- The last link of a knee linkage, which pushes a carriage in a vacuum valve.
- Datum: the knee pin. The carriage's pin is 25 mm away. Both are 17-4PH, coated to run dry, and 3.96 mm in diameter, and their play must not shorten the linkage.
- At the knee the link lies between two upper links, 4.3 mm apart. At the carriage it swings in a 4.2 mm slot whose floor is 4.8 mm from the pin.
- It must also stop the knee 7.5° past straight, against a 3.96 mm pin set in the upper links 9 mm from the knee.
- With the valve open, the link stands at 46° to the travel, and a wall parallel to the travel lies 11.1 mm beyond the knee pin. From 0.5 mm behind the pin, toward the carriage, it steps in to 10.6 mm.
- Thrust up to 480 N; up to 1,000 N on the stop if the drive is wrongly set. Vacuum, no grease.
- 400 a year.

A flat link of one thickness can be laser-cut with its stop in the same outline, and then only the two pin holes need reaming. I use 4 mm 17-4PH, bought aged to H1025, which runs in the 4.2 mm slot. It is 8 mm wide, so its eye clears the slot's floor.

The holes are 25.04 mm apart. The extra 0.04 mm takes up the pins' play under thrust.

The stop is a dog that reaches 9.4 mm back past the knee, just beyond the stop pin's centre. Its face lies 9 × sin 7.5° + 1.98 = 3.15 mm off the line of the holes, which sets the angle.

The dog is 5 mm deep at the knee and tapers to 1.5 mm. With its full depth to the end, its corner would reach 12.4 mm from the knee and hit the wall. Tapered, it reaches 10.0 mm toward the wall. Halfway along, 1,000 N bends it to about 600 MPa; 17-4PH yields at about 1,000.

CAD program (build123d, mm):

```python
"""Lower link."""

from math import radians, sin
from build123d import *

PLAY = 0.04
PIN_D = 4
TOGGLE_L = 11
FORE_L = 18.5
LOWER_L = 25
LINK_W = 8
THICK = 4
STOP_AT, DOG_L, DOG_W, DOG_TIP = 9, 9.4, 5, 1.5           # stop pin and dog, from the knee
DOG_LOCK = 7.5
BEAR = PLAY / 2                                           # eyes lie this much further out, so that play doesn't shorten the linkage
LOWER_HOLES, TOGGLE_HOLES, FORE_HOLES = ((-BEAR, n + BEAR) for n in (LOWER_L, TOGGLE_L, FORE_L))
DOG_FACE = STOP_AT * sin(radians(DOG_LOCK)) + (PIN_D - PLAY) / 2
CUT = Mode.SUBTRACT


def link(holes, width, thickness):
    with BuildPart() as p:
        with BuildSketch():
            SlotCenterPoint(((holes[0] + holes[-1]) / 2, 0), (holes[-1], 0), width)
            with Locations([(x, 0) for x in holes]):
                Circle(PIN_D / 2, mode=CUT)
        extrude(amount=thickness / 2, both=True)
    return p.part


with BuildPart() as p:
    add(link(LOWER_HOLES, LINK_W, THICK))
    with BuildSketch():                                  # stop dog
        Polygon((-DOG_L, -DOG_FACE), (-DOG_L, -DOG_FACE - DOG_TIP), (0, -DOG_FACE - DOG_W),
                (LINK_W / 2, -LINK_W / 2), (0, -DOG_FACE), align=None)
    extrude(amount=THICK / 2, both=True)

result = p.part
```
